On the right side of a drone's camera head, a 19 mm hole has to be closed against rain, and the same part must carry the head's second tilt bearing. The bearing is 5 x 9 x 3 mm and runs on a fixed 4.98 mm pin that reaches in from the fork and ends 3.5 mm from the head's face. The fork's leg stands 9.5 mm from the head's face, and the bearing's outer face should lie 7 mm from that face. The head's share of the load is about 2 N. For transport, a plastic cover snaps over the part: its seat is 24.2 mm across, behind a throat of 23.4 mm. We build 20,000 heads a year.

Bearing, hole and cover all share one axis, so a turned part fits the job, and it can hold the bearing seat to a hundredth. I use 6061 aluminium, anodised against weather.

The outside is 23.6 mm across. That is 0.2 mm more than the cover's throat, so the cover snaps over it, and 0.6 mm less than its seat, so it then sits without strain. At 7 mm tall, the housing leaves 2.5 mm to the fork's leg.

A spigot of 18.96 mm, 2 mm long, centres the housing in the head's hole, where it is bonded. The bearing is pressed into an 8.99 mm seat, 3 mm deep. A step under it carries only the outer ring, and the recess below leaves room for the pin's tip. Behind that a closed floor, 1 mm thick, keeps water that passes the bearing out of the head. The inner side is hollowed to save weight.

The model, in FreeCAD:

```python
"""Idler housing. Closes the head's right side and holds the idler bearing; z = 0 lies on the head."""

import FreeCAD as App
import Part
from FreeCAD import Vector

BEARING_PRESS = 0.01
SLIP = 0.02
EDGE = 0.3
ROTOR_D = 23.6
DRIVE_BEARING = (5, 9, 3)  # MR95
IDLER_BORE = 19
IDLER_H = 7
IDLER_SPIGOT = 2


def turned(profile):
    """A solid of revolution about z from corners (radius, z)."""
    points = [Vector(x, 0, z) for x, z in profile]
    face = Part.Face(Part.makePolygon(points + points[:1]))
    return face.revolve(Vector(0, 0, 0), Vector(0, 0, 1), 360)


r, spigot, seat, floor = ROTOR_D / 2, (IDLER_BORE - 2 * SLIP) / 2, (DRIVE_BEARING[1] - BEARING_PRESS) / 2, IDLER_H - DRIVE_BEARING[2]
housing = turned([(0, IDLER_SPIGOT), (spigot - 1.2, IDLER_SPIGOT), (spigot - 1.2, -IDLER_SPIGOT), (spigot - EDGE, -IDLER_SPIGOT), (spigot, EDGE - IDLER_SPIGOT), (spigot, 0), (r, 0), (r, IDLER_H - EDGE), (r - EDGE, IDLER_H),
                  (seat + 0.2, IDLER_H), (seat, IDLER_H - 0.2), (seat, floor), (seat - 0.5, floor), (seat - 0.5, floor - 1), (0, floor - 1)])

result = housing
Part.show(result)
```
